Halfway up a specimen stand, four lower posts hand over to four upper ones, and on each side of the tower one of these pieces ties an upper post to the lower posts beside it. All are 54 mm square with flush faces and upright slots for M5 nuts: measured from the middle of the joint, the lower posts' slots lie at 40.5 and 67.5 mm to both sides and end 27 mm above it, and the upper post's lie at 13.5 mm to both sides and begin 54 mm below it. The stand bears 1,400 N up or down, the upper posts must be adjustable in height with a hex key, and 600 pieces are needed a year.

The upper post hangs on this plate alone, held by friction, which is also what makes it adjustable: loosen the screws and it slides.

An M5 screw at 4 N m clamps with about 4 kN. At a friction of 0.1, four of them hold 1.6 kN. A quarter of the load is 350 N, and the plate would still hold if one post took all 1,400 N. The lower posts get four screws each.

The slots set the columns of holes. The lower posts end 27 mm above the middle, so their screws sit 13.5 mm above and below it. The upper post's sit 40.5 mm above and below, as far apart as the plate allows, to resist tilting. Four more holes nearer the middle stay free.

The outline follows the screws: 162 mm wide, 108 mm high, with the empty corners cut off. It is laser-cut from 5 mm 6061 and tumbled. With no bend, front and back are alike.

The model, in CadQuery:

```python
"""Joining plate."""

import cadquery as cq

GRID = 27
JOINT_T = 5
JOINT_SCREWS = [(u * GRID, v * GRID) for u in (-2.5, -1.5, 1.5, 2.5) for v in (-0.5, 0.5)] + [(u * GRID, v * GRID) for u in (-0.5, 0.5) for v in (-1.5, 1.5)]


def make_joining_plate():
    corners = [(u * GRID, v * GRID) for u, v in ((-1, -2), (1, -2), (3, -1), (3, 1), (1, 2), (-1, 2), (-3, 1), (-3, -1))]
    holes = JOINT_SCREWS + [(u * GRID, v * GRID) for u in (-0.5, 0.5) for v in (-0.5, 0.5)]
    return (
        cq.Workplane("XY")
        .polyline(corners)
        .close()
        .extrude(JOINT_T)
        .edges("|Z")
        .fillet(2)
        .faces(">Z")
        .workplane(origin=(0, 0, 0))
        .pushPoints(holes)
        .hole(5.5)
    )


result = make_joining_plate()
```
